We need the tube that takes gas from a hob's tap to its largest burner, 3.7 kW of natural gas at 20 mbar. It should cost no more than 1 mbar on the way.

Datum: the centre of the tap's port face, which looks to the rear. The burner's port face looks to the front; its centre is 176.5 mm to the left and 80.5 mm to the rear, on the same level. Both ports take 6 mm tube, 13 mm deep, with a standard M10 nut and olive. The nut is 13.8 mm long and must slide back clear of its port on straight tube.

The tube lies in a closed, warm tray and carries no load except the nuts' grip. The assembler lowers it in by hand and may have to ease it into line. We build 40,000 hobs a year, with one of these in each.

Two right-angle bends in one plane join the ports: out of the tap, across to the left, then back to the burner.

The bend radius is 18 mm, three times the diameter, which keeps the tube round. The crossing lies 32.5 mm behind the tap's port: 18 mm for the bend and 14.5 mm of straight tube, just enough to draw the 13.8 mm nut back. The burner's end has 30 mm of straight tube outside its port.

With a 0.8 mm wall the bore is 4.4 mm, or 15.2 mm². The burner draws about 0.1 l/s, so gas moves at 6.6 m/s. Over 270 mm of tube this loses about 0.3 mbar, inside the limit.

Aluminium 3003-H14 bends cold without cracking, lets the olive bite, and can be eased into line by hand. Copper would do the same for more money. A CNC bender makes it from cut lengths, with one tool for both bends.

The part in FreeCAD (millimetres):

```python
"""Wok tube. The origin is the middle of the hob, level with the tube's axis; X runs to the right and Y to the rear.
The centre of the tap's port face is at (31.5, -172.5, 0)."""

import math

import FreeCAD as App
import Part
from FreeCAD import Vector

COLUMN, MIDDLE, ROW = 145, 35, 102
BURNERS = [("Wok", -COLUMN, MIDDLE - ROW), ("Medium", -COLUMN, MIDDLE + ROW),
           ("Medium", COLUMN, MIDDLE + ROW), ("Small", COLUMN, MIDDLE - ROW)]  # in the order of the knobs
CUP_PORT = 25
KNOB_X = 31.5
KNOB_Y = -202.5
KNOB_PITCH = 57.5
TAPS = [KNOB_X + k * KNOB_PITCH for k in range(4)]
OUTLET_Y = 30
TUBE_D, TUBE_WALL, TUBE_BEND, TUBE_IN = 6, 0.8, 18, 13
DETOURS = [[(TAPS[0], -140), (-COLUMN, -140)], [(TAPS[1], 30), (-COLUMN, 30)],
           [(TAPS[2], -150), (108, -115), (108, 10), (COLUMN, 50)], [(TAPS[3], -128), (COLUMN, -128)]]
TUBE_PATHS = [[(tap, KNOB_Y + OUTLET_Y - TUBE_IN), *via, (x, y - CUP_PORT + TUBE_IN)] for tap, via, (_, x, y) in zip(TAPS, DETOURS, BURNERS)]
k = 0
path = TUBE_PATHS[k]
d = TUBE_D
wall = TUBE_WALL
bend = TUBE_BEND

(x0, y0), (_, y_run), _, (x1, y1) = path

start = Vector(x0, y0, 0)
a = Vector(x0, y_run - bend, 0)
b = Vector(x0 - bend, y_run, 0)
c = Vector(x1 + bend, y_run, 0)
e = Vector(x1, y_run + bend, 0)
end = Vector(x1, y1, 0)

# distance from the corner of a bend to the middle of its arc, along X and Y
inset = bend * (1 - math.sqrt(0.5))

line = Part.Wire([
    Part.LineSegment(start, a).toShape(),
    Part.Arc(a, Vector(x0 - inset, y_run - inset, 0), b).toShape(),
    Part.LineSegment(b, c).toShape(),
    Part.Arc(c, Vector(x1 + inset, y_run + inset, 0), e).toShape(),
    Part.LineSegment(e, end).toShape(),
])


def rod(radius):
    profile = Part.Wire([Part.Circle(start, Vector(0, 1, 0), radius).toShape()])
    return line.makePipeShell([profile], True, False)


result = rod(d / 2).cut(rod(d / 2 - wall))
Part.show(result)
```
